The rear of a robot's wrist is open so that cables can be plugged into the last motor. This part closes it. Datum: the housing's flat end face, z = 0, outward positive.

- Face: 106 × 85 mm, with corners of about R34. Its long sides are slightly curved: at x = ±26 mm the metal ends at y = ±40.7 mm.
- Four M4 threads, 8 mm deep, at ±40 and ±26 mm.
- A 2 mm foam gasket lies in the joint and must be squeezed to 1.4 mm, for years.
- The motor ends 2 mm below the face; its cables need some room above it.
- The wrist tilts about an axis 58 mm below the face, in a fork 91 mm wide whose floor is 112 mm from that axis.
- Light, smooth to wipe, white, without painting.
- IP67, cleaning agents, knocks from parts.
- 500 a year.

A smooth white shell with a precise joint edge is a moulding, in tough PC-ABS coloured right through. The wall is 3 mm thick.

The outline is a plain rectangle of 106 × 82.8 mm with corners of R34. At the face's full 85 mm, its straight sides would leave the housing's curve: near x = ±26 mm the cap would stand 1.1 mm over the metal, and its 1.2 mm edge would bear on only 0.1 mm, less than a casting's scatter. So each long side is set in by 1.1 mm. Near x = ±26 mm the cap now ends level with the metal, at y = ±40.7 mm, and the edge bears on at least 0.9 mm all round. The price is a bare step on the housing, 1.1 mm wide in the middle of each long side. The gasket's designer is asked to make the gasket 2.2 mm narrower too. The crown is part of a sphere of 150 mm radius, 16 mm high in the middle and about 6 mm at the ends, so it gives the cables room, sheds water and stays well inside the fork.

The gasket lies in a 1.4 mm rebate behind a 1.2 mm edge that bears on the metal. Plastic creeps under a tight screw, so each hole takes a steel sleeve, 6 mm across and 4 mm long, that carries the preload and fixes the squeeze.

The heads sit in grooves 8.5 mm wide that open to the rim, so the mould needs no slides and water runs out. Inside, the grooves meet the wall with R1, a third of the wall; a larger fillet would leave sink marks outside.

CAD program (build123d, mm):

```python
"""Wrist cap."""

import math
from collections import namedtuple
from build123d import *

X, Y, Z = Vector(1, 0, 0), Vector(0, 1, 0), Vector(0, 0, 1)
DRAFT = 1
PLAY = 0.05  # a spigot is this much smaller than its bore
COVER_WALL, COVER_DRAFT = 3, 1.5
COVER_FILLET = COVER_WALL / 3  # inside a cover, where a screw groove meets the wall
GASKET_SEAT = 1.4
LAND = 1.2
LIMITER = {4: (4.3, 6), 5: (5.3, 7)}  # steel sleeves that take the screws' preload in the plastic covers and set the gaskets' squeeze
WRIST_HALF_X = 54
WRIST_SIDE = 44
WRIST_SCREWS, CAP_R = (40, 26), 34


def facing(at, way):
    """The plane at a point that looks along way."""
    way = Vector(way).normalized()
    across = Y if abs(way.X) > 0.5 else X
    return Plane(at, x_dir=across - way * across.dot(way), z_dir=way)


def corners(a, b, at=(0, 0)):
    return [(at[0] + i * a, at[1] + j * b) for i, j in ((1, 1), (-1, 1), (-1, -1), (1, -1))]


def rod(at, way, d, length, end_d=None):
    """A cylinder, or a cone, from a point along way."""
    plane = facing(at, way)
    return Solid.make_cone(d / 2, end_d / 2, length, plane) if end_d else Solid.make_cylinder(d / 2, length, plane)


def slab(plane, length, width, r, height, taper=0):
    """A rounded rectangle, raised from a plane."""
    with BuildPart() as part:
        with BuildSketch(plane):
            SlotOverall(length, width) if 2 * r >= width else RectangleRounded(length, width, r)
        extrude(amount=height, taper=taper)
    return part.part


def cut(*solids):
    add(list(solids), mode=Mode.SUBTRACT)


def rounded(length, width, r):
    with BuildSketch() as outline:
        RectangleRounded(length, width, r)
    return outline.sketch.face()


Cover = namedtuple("Cover", "outer room rim outline screws screw well seat height")


def outward(cover, spot):
    """From a screw toward the nearest rim."""
    return (cover.rim.closest_points(Vertex(*spot, 0))[0] - Vector(spot)).normalized()


def wells(cover, wall=0):
    """The grooves that lead to a cover's screws, open toward its rim; with wall, the bulges that they make inside."""
    grooves = []
    for spot in cover.screws:
        out = outward(cover, spot)
        floor, width = Plane(Vector(*spot, cover.seat - wall) + out * 10, x_dir=out, z_dir=Z), cover.well + 2 * wall
        with BuildPart() as groove:
            for z in (0, cover.height / 2, cover.height):
                with BuildSketch(floor.offset(z)):
                    SlotCenterToCenter(20, width + 2 * z * math.tan(math.radians(DRAFT)))
            loft()
        grooves.append(groove.part)
    return grooves


def cover_outside(cover):
    """All that the cavity shapes."""
    with BuildPart() as part:
        add(cover.outer)
        cut(*wells(cover))
    return part.part


def cover_inside(cover):
    """All that the core shapes: the room, less bulges and screw tubes with their webs to the wall, the gasket's rebate and the holes for the limiters."""
    hole = LIMITER[cover.screw][1] + PLAY
    with BuildPart() as part:
        add(cover.room)
        cut(*wells(cover, COVER_WALL))
        fillet(part.edges(Select.NEW), COVER_FILLET)
        cut(*(rod((*spot, 0), Z, hole + 3.4, cover.seat, hole + 4) for spot in cover.screws))
        cut(*(slab(Plane(Vector(*spot, cover.seat) + outward(cover, spot) * 6, x_dir=outward(cover, spot), z_dir=-Z), 8, 2.2, 0.5, cover.seat, DRAFT) for spot in cover.screws))
        extrude(cover.outline(LAND), GASKET_SEAT, dir=Z, taper=3)
        add([rod((*spot, -1), Z, hole + 0.3, cover.seat + 1, hole) for spot in cover.screws])
    return part.part


CAP_SEAT = 4
CAP_H = 16
CAP_CROWN = 150
CAP_SIDE = WRIST_SIDE - 2.6  # half the cap's width: its straight sides stay on the housing's curved face


def cap_outline(inset):
    return rounded(2 * (WRIST_HALF_X - 1 - inset), 2 * (CAP_SIDE - inset), CAP_R - inset)


def cap_body(inset):
    """The wrist cap's skin, or with inset its room: a low wall under a spherical crown."""
    with BuildPart() as part:
        extrude(cap_outline(inset).moved(Pos(0, 0, -bool(inset))), CAP_H + 2, dir=Z, taper=COVER_DRAFT)
        with Locations(Pos(0, 0, CAP_H - CAP_CROWN) * Rot(0, 90, 0)):
            Sphere(CAP_CROWN - inset, mode=Mode.INTERSECT)
    return part.part


def wrist_cap():
    return Cover(cap_body(0), cap_body(COVER_WALL), cap_outline(0).outer_wire(), cap_outline, corners(*WRIST_SCREWS), 4, 8.5, CAP_SEAT, CAP_H)


cover = wrist_cap()

with BuildPart() as part:
    add(cover_outside(cover))
    cut(cover_inside(cover))

result = part.part
```
